A jar's latch lever has to pull down a wire tongue on the lid. Your part links the two.

Take the axis on which your part turns in the lever's two coils as datum. The coils have a 3 mm bore and lie between 7.25 and 12.75 mm either side of the centre plane. Your part turns in them and must pass outside them. With the latch shut, the tongue's top surface is 25.4 mm straight above the axis. The tongue is two 2.5 mm wires, 17 mm apart between centres, joined by a cross-wire at the tip 7.5 mm further out. The part bears on both wires, must be slightly tight there, and must not slide off over the tip.

The pull is 110 N at rest and 170 N as the latch snaps over. The part is handled at every opening and goes through the dishwasher. Plan for 200,000 a year.

Since it only pulls, a squared U of wire is enough: 2.5 mm cold-drawn 304 stainless, bent from coil.

The legs are 28.4 mm apart between centres and pass the lever's coils with 0.2 mm to spare on each side. Their ends turn inward as pins and stop 5 mm from the centre plane, well through the coils. From pins to crossbar it is 26.5 mm between centres. The crossbar's underside is thus 25.2 mm up, 0.2 mm lower than the tongue, which makes it tight. This length sets the latch's force, so it is gauged.

The crossbar dips 1 mm in the middle, between the tongue's wires, so the tip's cross-wire stops it from sliding off. At the peak each tongue wire presses 5.7 mm inside a leg: at most 85 × 5.7 / 1.53 = 320 MPa, against a yield of 1,100.

The last bow is closed over a mandrel after the lever is threaded on.

CAD program (CadQuery, mm):

```python
"""Catch loop."""

from math import cos, radians, sin
import cadquery as cq

JAR_H = 165
NECK_RING_Z = 153
GASKET_T = 4
SQUEEZE = 0.8
LID_RING_Z = 4.8
WIRE = 2.5
END_CHAMFER = 0.3
BEND_R, BOW_R = 2.75, 6
COIL_SEAT = 0.5
SEAT_DROP = 0.7
PIVOT_X = 59.5
PIVOT_RISE = 5.5
SHANK_L = 11.6
SHANK_ANGLE = 258
ARM_ANGLE = 306
CATCH_Y = 14.2
CATCH_END_Y = 5
SAG_ANGLE = 14  # the crossbar dips between the tongue's legs, so the tongue's tip stops it above the pivot
PRELOAD = 0.2  # of the catch loop into the tongue


def polar(length, angle):
    """A step at an angle in the front view."""
    return cq.Vector(length * cos(radians(angle)), 0, length * sin(radians(angle)))


LID_Z = JAR_H + GASKET_T - SQUEEZE
NECK_RING_AT, LID_RING_AT = cq.Vector(0, 0, NECK_RING_Z), cq.Vector(0, 0, LID_Z + LID_RING_Z)
PIVOT_AT = NECK_RING_AT + cq.Vector(PIVOT_X, 0, PIVOT_RISE)
CRANK = polar(SHANK_L, SHANK_ANGLE) + polar(BEND_R, SHANK_ANGLE - 90)  # from the lever's pins to its coils
CATCH_AT = PIVOT_AT + CRANK - polar(COIL_SEAT, ARM_ANGLE)
CATCH_L = LID_RING_AT.z - SEAT_DROP + WIRE - PRELOAD - CATCH_AT.z


def catch_loop_line():
    bow_y = CATCH_Y - BOW_R - BOW_R * sin(radians(SAG_ANGLE))
    bow_z = CATCH_L - BOW_R + BOW_R * cos(radians(SAG_ANGLE))
    return (
        cq.Workplane("YZ")
        .moveTo(CATCH_END_Y, 0)
        .lineTo(CATCH_Y - BEND_R, 0)  # pin
        .tangentArcPoint((CATCH_Y, BEND_R), relative=False)
        .lineTo(CATCH_Y, CATCH_L - BOW_R)
        .tangentArcPoint((bow_y, bow_z), relative=False)
        .tangentArcPoint((-bow_y, bow_z), relative=False)  # crossbar
        .tangentArcPoint((-CATCH_Y, CATCH_L - BOW_R), relative=False)
        .lineTo(-CATCH_Y, BEND_R)
        .tangentArcPoint((-CATCH_Y + BEND_R, 0), relative=False)
        .lineTo(-CATCH_END_Y, 0)  # pin
        .wire()
    )


line = catch_loop_line()
d = WIRE

result = (
    cq.Workplane("XZ", origin=(0, CATCH_END_Y, 0))
    .circle(d / 2)
    .sweep(line)
    .faces("|Y")
    .edges()
    .chamfer(END_CHAMFER)
)
```
